Between a three-cylinder diesel and its single-bearing alternator we need a flywheel. It passes on 178 N m at 1,500 rpm, smooths firing strokes that come every 240° of crank, and centres the front of the alternator's rotor.

Zero is the crankshaft's flange face. The flange is 110 mm across, with six M12 threads on 80 mm. The alternator's discs follow SAE 11.5: 352.3 mm across, eight M10 bolts on 333.4 mm, seated 87.4 mm behind zero. Their hub bolts stand 12.5 mm forward of that seat, within a 140 mm circle.

A steel starter ring, 330 mm bore, sits from 6 mm ahead of zero to 10 mm behind. It must not slip at 540 N m.

The housing is 399 mm across inside, and its front wall is 16 mm ahead of zero. Depot alternators must fit without rework. 200 engines a year.

The discs seat 87.4 mm behind the crank, so the wheel is a dish: a web at the crank and a deep rim that reaches back to the discs. That also puts the mass where it smooths best. The rim weighs π × (0.186² − 0.1425²) × 0.069 × 7,200 = 22 kg, or 0.6 kg m². At 157 rad/s it stores 7.4 kJ, ten times the 178 × 4.19 = 746 J of one firing.

Cast iron suits: rim stress is only 7,200 × 29² = 6 MPa. The wheel is cast in sand, turned all over and balanced. At 372 mm across it clears the housing by more than 13 mm.

A recess of 352.4 mm, 8 mm deep, centres the discs; eight M10 threads hold them. At the front, a shallow register fits over the crank's flange, and six 13 mm holes take its bolts. The starter ring's seat is 330.24 mm, so the ring shrinks on with 0.24 mm of grip, against a shoulder.

CAD program (build123d, mm):

```python
"""Flywheel. X runs forward along the crank's axis; the crank's flange face, which is the brief's zero, lies at x = -98."""

from math import acos, cos, radians, sin, tan
from build123d import *

ADD = Mode.ADD
CUT = Mode.SUBTRACT


def polar(r, angle, about=(0, 0)):
    return about[0] + r * cos(radians(angle)), about[1] + r * sin(radians(angle))


def circle_of(d, n, start=0, about=(0, 0)):
    return [polar(d / 2, start + k * 360 / n, about) for k in range(n)]


METRIC = {4: (7, 2.8, 3.2, 4.5, 0.7), 5: (8, 3.5, 4.7, 5.5, 0.8), 6: (10, 4, 5.2, 6.6, 1), 8: (13, 5.3, 6.8, 9, 1.25),
          10: (16, 6.4, 8.4, 11, 1.5), 12: (18, 7.5, 10.8, 13.5, 1.75), 14: (21, 8.8, 12.8, 15.5, 2), 16: (24, 10, 14.8, 17.5, 2)}
RING_TIGHT = 0.24
CRANK_FLANGE_X = -98
CRANK_FLANGE_D = 110
FLYWHEEL_SPOTS = circle_of(80, 6)
FLYWHEEL_BOLT_CLEAR = 13
SAE_X = -225
DISC_X, DISC_D, DISC_SPOTS = SAE_X + 39.6, 352.4, circle_of(333.4, 8, 22.5)
RING_X0 = -108
RING_X1 = -92
RING_SEAT_D = 330
WAYS = {"+X": (1, 0, 0), "-X": (-1, 0, 0), "+Y": (0, 1, 0), "-Y": (0, -1, 0), "+Z": (0, 0, 1), "-Z": (0, 0, -1)}


def across(axis, level):
    return {"X": Plane.YZ.offset(level), "Y": Plane.XZ.offset(-level), "Z": Plane.XY.offset(level)}[axis]


def rounded_path(points, radii, closed):
    """Straight lines through the points, with an arc at each corner that has a radius."""
    points, stations, edges = [Vector(*p) for p in points], [], []
    for k, (p, r) in enumerate(zip(points, radii)):
        if not r:
            stations.append([p])
            continue
        a, b = (points[k - 1] - p).normalized(), (points[(k + 1) % len(points)] - p).normalized()
        half = acos(a.dot(b)) / 2
        stations.append([p + a * (r / tan(half)), p + (a + b).normalized() * (r / sin(half) - r), p + b * (r / tan(half))])
    for k, station in enumerate(stations):
        onward = stations[(k + 1) % len(stations)][0]
        if len(station) == 3:
            edges.append(Edge.make_three_point_arc(*station))
        if (closed or k + 1 < len(stations)) and (onward - station[-1]).length > 1e-6:
            edges.append(Edge.make_line(station[-1], onward))
    return Wire(edges)


def outline(*points):
    """A closed sketch through (u, v) or (u, v, corner radius)."""
    return Face(rounded_path([p[:2] for p in points], [p[2] if len(p) > 2 else 0 for p in points], True))


def disc(d, at=(0, 0)):
    return Face(Wire.make_circle(d / 2, Plane((*at, 0))))


def prism(axis, start, end, *sketches, mode=ADD):
    extrude([across(axis, min(start, end)) * sketch for sketch in sketches], abs(end - start), dir=WAYS["+" + axis], mode=mode)


def holes(axis, start, end, d, spots=((0, 0),)):
    prism(axis, start, end, *[disc(d, spot) for spot in spots], mode=CUT)


def blind_thread(d, depth, pitch=None):
    """The room of a thread below z = 0; its tap drill runs two pitches further."""
    pitch, down = pitch or METRIC[d][4], Plane((0, 0, 0), z_dir=WAYS["-Z"])
    return Solid.make_cylinder(d / 2, depth, down) + Solid.make_cylinder(round(d - pitch + 0.01, 1) / 2, depth + 2 * pitch, down)


def tapped(axis, start, end, d, spots=((0, 0),), pitch=None):
    add([place * blind_thread(d, abs(end - start), pitch) for place in seats("+-"[end > start] + axis, start, spots)], mode=CUT)


def turned(axis, *profile, at=(0, 0), mode=ADD):
    """A revolve of (place along the axis, radius) or (place, radius, corner radius)."""
    origin, way = across(axis, 0).from_local_coords(at), Vector(WAYS["+" + axis])
    revolve(Plane(origin, x_dir=way, z_dir=way.cross(across(axis, 0).x_dir)) * outline(*profile), Axis(origin, way), mode=mode)


def seats(way, level, spots=((0, 0),), on=Location()):
    """Places on a face that looks along way, each with its z out of the face."""
    face = across(way[1], level)
    return [on * Plane(face.from_local_coords(spot), x_dir=face.x_dir, z_dir=WAYS[way]).location for spot in spots]


def flywheel_section():
    """From the crank's flange out over the rim and back; SAE flywheel 11.5."""
    web, seat_r, pilot_r = CRANK_FLANGE_X - 18, (RING_SEAT_D + RING_TIGHT) / 2, CRANK_FLANGE_D / 2 + 0.02
    return [(CRANK_FLANGE_X, 20), (CRANK_FLANGE_X, pilot_r), (RING_X1, pilot_r), (RING_X1, seat_r - 0.5), (RING_X1 - 1.5, seat_r), (RING_X0, seat_r), (RING_X0, 172), (web, 172), (web, 186),
            (DISC_X - 8, 186), (DISC_X - 8, DISC_D / 2 + 1), (DISC_X - 7, DISC_D / 2), (DISC_X, DISC_D / 2), (DISC_X, 145), (web - 8, 140), (web, 132), (web, 20)]


with BuildPart() as wheel:
    turned("X", *flywheel_section())
    holes("X", DISC_X, CRANK_FLANGE_X, FLYWHEEL_BOLT_CLEAR, FLYWHEEL_SPOTS)
    tapped("X", DISC_X, DISC_X + 21, 10, DISC_SPOTS)

result = wheel.part
```
